Below the blades of a small turbo pump, a smooth spinning sleeve drags gas downward along its outside. The part wanted is the fixed wall round that sleeve. Heights are above its seat on the pump base.
- Sleeve: 56.0 mm outside, from 3 to 42 mm. It turns at 90,000 rpm, clockwise seen from above, and grows 0.07 mm in radius at speed.
- Gas enters at the top and leaves at the bottom.
- Base: flat seat with a 2 mm pin at radius 32.6 mm, standing 3 mm proud.
- Stainless housing, bore 71.00 mm, lowered over the part.
- At 48 mm lies a vane ring in two halves, 68.8 mm across and 0.5 mm thick. The spacer above it has a skirt, 69.1 mm inside and 70.92 mm outside, reaching down to 46.8 mm.
- A spring presses this stack down with 110 N.
- Vacuum, up to 100 °C.
- Yearly need: 300.

The sleeve is smooth, so the wall must carry the grooves that turn dragged gas into downward flow. I turn the part from 6061-T6 tube and chase four grooves, 4 mm wide along the axis and 1.5 mm deep, with a lead of 32 mm. They are right-handed, so gas carried clockwise moves down.

The bore is 56.8 mm. That leaves 0.4 mm round the sleeve at rest and 0.33 mm at speed. Where a groove meets an end face, the land would taper to a feather edge that could break off into this gap, so I cut it back 1.5 mm deep.

Outside, 70.92 mm leaves 0.04 mm of radial play in the housing. Warming by 80 K uses 35.5 × 80 × 7e-6 = 0.02 mm of it.

The top is stepped to 69 mm over 2 mm and centres the spacer's skirt. The skirt ends 0.8 mm above the step, so the spring's force clamps the vanes. A 2.1 mm hole takes the pin and stops the part from turning.

The model, in CadQuery:

```python
"""Outer drag stator; its seat on the pump base is at z = 4."""

import cadquery as cq

C = 0.3  # edge break
STACK_R = 35.46
NEST_R = 34.5
NEST_STEP = 2
SPIGOT = 4
STACK_Z = 52
SLEEVE_R = (26.5, 28)
OUTER_LAND = SLEEVE_R[1] + 0.4
STARTS = 4
LEAD = 32
GROOVE_W = 4
OUTER_GROOVE = 1.5
GROOVE_START = 10
RUN_OUT = (12, 1.5)

STATOR_PIN = (0, 32.6, SPIGOT)

# The top of a ring of the stator stack is stepped for the skirt of the next.
step_z = STACK_Z - NEST_STEP
OUTER_STATOR = [
    (OUTER_LAND, SPIGOT),
    (STACK_R, SPIGOT),
    (STACK_R, step_z - C),
    (STACK_R - C, step_z),
    (NEST_R, step_z),
    (NEST_R, STACK_Z - 0.2),
    (NEST_R - 0.2, STACK_Z),
    (OUTER_LAND, STACK_Z),
]

part = cq.Workplane("XZ").polyline(OUTER_STATOR).close().revolve(360, (0, 0, 0), (0, 1, 0))

# STARTS helical grooves, right-handed round the sleeve
root = OUTER_LAND + OUTER_GROOVE
inner = OUTER_LAND - 1
one_turn = (
    cq.Workplane("XZ")
    .moveTo(inner, 0)
    .rect(root - inner, GROOVE_W, centered=False)
    .sweep(cq.Workplane(obj=cq.Wire.makeHelix(LEAD, LEAD, inner)), isFrenet=True)
    .rotate((0, 0, 0), (0, 0, 1), GROOVE_START)
)
for z in range(SPIGOT - GROOVE_W + 1 - LEAD, STACK_Z, LEAD // STARTS):
    part = part.cut(one_turn.translate((0, 0, z)))


def turn(rise):
    return 360 * (rise + GROOVE_W - 1) / LEAD


# Where the feather edge of each land is cut away: on the lower end, on the upper end.
run_out_r = root - RUN_OUT[0] / 2 - 0.1
for z, a in ((SPIGOT, turn(0) + 4), (STACK_Z, turn(STACK_Z - SPIGOT - GROOVE_W) - 4)):
    part = part.cut(
        cq.Workplane("XY", origin=(0, 0, z))
        .polarArray(run_out_r, GROOVE_START + a, 360, STARTS)
        .circle(RUN_OUT[0] / 2)
        .extrude(RUN_OUT[1], both=True)
    )

part = part.cut(cq.Workplane("XY", origin=STATOR_PIN).circle(2.1 / 2).extrude(4))

result = part
```
